This part carries a 508 kg underwater vehicle from its crane shackle. It stands upright on the centreline. Coordinates are (y aft, z up) in mm.

- Shackle: 30 hole at (−30, 795), over the centre of mass. Pull 11 kN, up to 15° sideways.
- It stands on an aluminium deck at z = 40, over members at y = −160 and 275.
- Upper members at the same y are 60 wide, from z = 575 to 605.
- A 12 thick rib stands on each face at y = −30, from z = 520 to 745.
- A tether shelf at y = 215, z = 535 to 555, 120 wide, brings a moment of 1.1 kN m.
- Compensators: M8 at y = −25 and 45, z = 345 and 455.
- Junction box: M6 at y = 140 and 240, z = 332 and 392. Earth: M4 at (85, 330), in the starboard face.
- Cables cross below z = 300.
- Sea water; 12 a year.

A single plate takes the pull from eye to deck without a bolted joint. I cut it by laser from 20 mm 6061-T6, which welds to the members and the deck.

The tongue tapers from 110 mm at its root to an eye of 40 mm radius. The eye keeps 25 mm of metal beside the hole, so the straight pull gives 11 MPa there. The sideways pull is worst just above the ribs: 2.8 kN × 50 mm / 5,840 mm³ = 24 MPa, or 30 with the direct pull.

Shoulders fit under and between the upper members, which gives weld length on two faces. The shelf's moment would give about 69 MPa if 120 mm of plate shared it above and below. But above the shelf the plate is held only along 52 mm under the aft member, where half the moment would give the bare plate 0.55 kN m / 3,470 mm³ = 159 MPa, and welded 6061 yields at about 115. So a rib of the same alloy stands on the port face, opposite the shelf: 12 thick, 45 deep, at y = 252, from z = 520 up to the member at 575, welded all round. There it meets the member under its forward wall, which takes the rib's pull. The section is 11,400 mm³, and even the whole moment gives 96 MPa.

Two legs leave an arch for the cables, and two windows save weight. The small holes are drilled, and the earth thread is tapped after welding.

CAD program (FreeCAD, mm):

```python
"""Lift frame. Drawn flat: x is the vehicle's y, y its z; z = 0 is the starboard face."""

import math

import FreeCAD as App
import Part
from FreeCAD import Vector

RAIL_W = 60
RAIL_H = 30
UPPER_Z = 575
FLOAT_Z = UPPER_Z + RAIL_H
CROSS_Y = (-455, -160, 275)
DECK_T = 10
DECK_Z = RAIL_H + DECK_T
LIFT_T, LIFT_Y, LIFT_EYE_Z, LIFT_EYE_R, LIFT_HOLE = 20, -30, 795, 40, 30  # eye for a 3 t shackle, over the centre of mass
LIFT_ROOT = 110
LIFT_PANEL = (-70, 260, 300, 520)  # y from, y to, z from, z to
LIFT_WINDOWS = [(150, 460, 130, 50), (10, 400, 90, 60)]  # y, z, size
COMPENSATOR_Y, COMPENSATOR_Z, COMPENSATOR_FOOT = 10, (345, 455), 70
BOX_Y = 190
BOX_Z = 362
BOX_FEET = (100, 60)
FRAME_BOND = (85, 330)
SHELF_RIB, SHELF_RIB_AT = (12, 45), (252, 520)  # thickness and depth; y and foot. It backs the tether shelf, and is welded to the plate and the aft member
COARSE = {3: 0.5, 4: 0.7, 5: 0.8, 6: 1, 8: 1.25, 10: 1.5, 12: 1.75}
DOWN = Vector(0, 0, -1)
Z = Vector(0, 0, 1)


def grid(w, h):
    return [(x, y) for x in (-w / 2, w / 2) for y in (-h / 2, h / 2)]


def outline(points):
    """A face through (u, v) corners; a third number rounds that corner."""
    corners = [Vector(p[0], p[1], 0) for p in points]
    bends = []  # start, middle and end of each arc, or a single sharp point
    for i, p in enumerate(points):
        corner = corners[i]
        if len(p) == 2:
            bends.append([corner])
            continue
        radius = p[2]
        back = (corners[i - 1] - corner).normalize()
        ahead = (corners[(i + 1) % len(corners)] - corner).normalize()
        angle = back.getAngle(ahead) / 2
        reach = radius / math.tan(angle)
        middle = corner + (back + ahead).normalize() * (radius / math.sin(angle) - radius)
        bends.append([corner + back * reach, middle, corner + ahead * reach])
    edges = []
    for i, bend in enumerate(bends):
        edges.append(Part.LineSegment(bends[i - 1][-1], bend[0]).toShape())
        if len(bend) == 3:
            edges.append(Part.Arc(*bend).toShape())
    return Part.Face(Part.Wire(edges))


def drill(d, depth, place, way=DOWN):
    return Part.makeCylinder(d / 2, depth, place, way)


def tap(d, depth, place, way=DOWN, pitch=None, drilled=None):
    """A tapped hole, with its drill three pitches deeper unless told."""
    pitch = pitch or COARSE[d]
    core = drill(round(d - pitch + 0.01, 1), drilled or depth + 3 * pitch, place, way)
    return drill(d, depth, place, way).fuse(core)


def windows(sizes, thickness):
    """Openings that let the water through a plate."""
    return [outline([(x + u, y + v, 20) for u, v in ((-wide / 2, -long / 2), (wide / 2, -long / 2), (wide / 2, long / 2), (-wide / 2, long / 2))]).extrude(Z * thickness)
            for x, y, wide, long in sizes]


y0, y1, z0, z1 = LIFT_PANEL
fore, aft, half = CROSS_Y[1], CROSS_Y[2], RAIL_W / 2
piece = outline([(fore - half + 5, DECK_Z), (fore + half - 5, DECK_Z), (y0 + 55, z0, 20), (y1 - 55, z0, 20), (aft - half + 5, DECK_Z), (aft + half - 5, DECK_Z),
                 (y1, z0 + 30, 40), (y1, z1, 20), (aft + half - 8, UPPER_Z - 20), (aft + half - 8, UPPER_Z), (aft - half, UPPER_Z), (aft - half, FLOAT_Z - 8),
                 (LIFT_Y + LIFT_ROOT / 2, FLOAT_Z - 8, 12), (LIFT_Y + LIFT_EYE_R, LIFT_EYE_Z), (LIFT_Y - LIFT_EYE_R, LIFT_EYE_Z), (LIFT_Y - LIFT_ROOT / 2, FLOAT_Z - 8, 12),
                 (fore + half, FLOAT_Z - 8), (fore + half, UPPER_Z), (fore - half + 8, UPPER_Z), (fore - half + 8, UPPER_Z - 20), (y0, z1, 20), (y0, z0 + 30, 40)]).extrude(Z * LIFT_T)
piece = piece.fuse(Part.makeCylinder(LIFT_EYE_R, LIFT_T, Vector(LIFT_Y, LIFT_EYE_Z, 0))).removeSplitter()

cuts = [drill(LIFT_HOLE, LIFT_T, Vector(LIFT_Y, LIFT_EYE_Z, LIFT_T))]
cuts += windows(LIFT_WINDOWS, LIFT_T)
cuts += [drill(9, LIFT_T, Vector(COMPENSATOR_Y + side * COMPENSATOR_FOOT / 2, z, LIFT_T)) for z in COMPENSATOR_Z for side in (-1, 1)]
cuts += [drill(6.6, LIFT_T, Vector(BOX_Y + u, BOX_Z + v, LIFT_T)) for u, v in grid(*BOX_FEET)]
cuts.append(tap(4, 11, Vector(*FRAME_BOND, 0), Z))
piece = piece.cut(cuts)

rib = Part.makeBox(SHELF_RIB[0], UPPER_Z - SHELF_RIB_AT[1], SHELF_RIB[1],
                   Vector(SHELF_RIB_AT[0] - SHELF_RIB[0] / 2, SHELF_RIB_AT[1], LIFT_T))

result = piece.fuse(rib).removeSplitter()
Part.show(result)
```
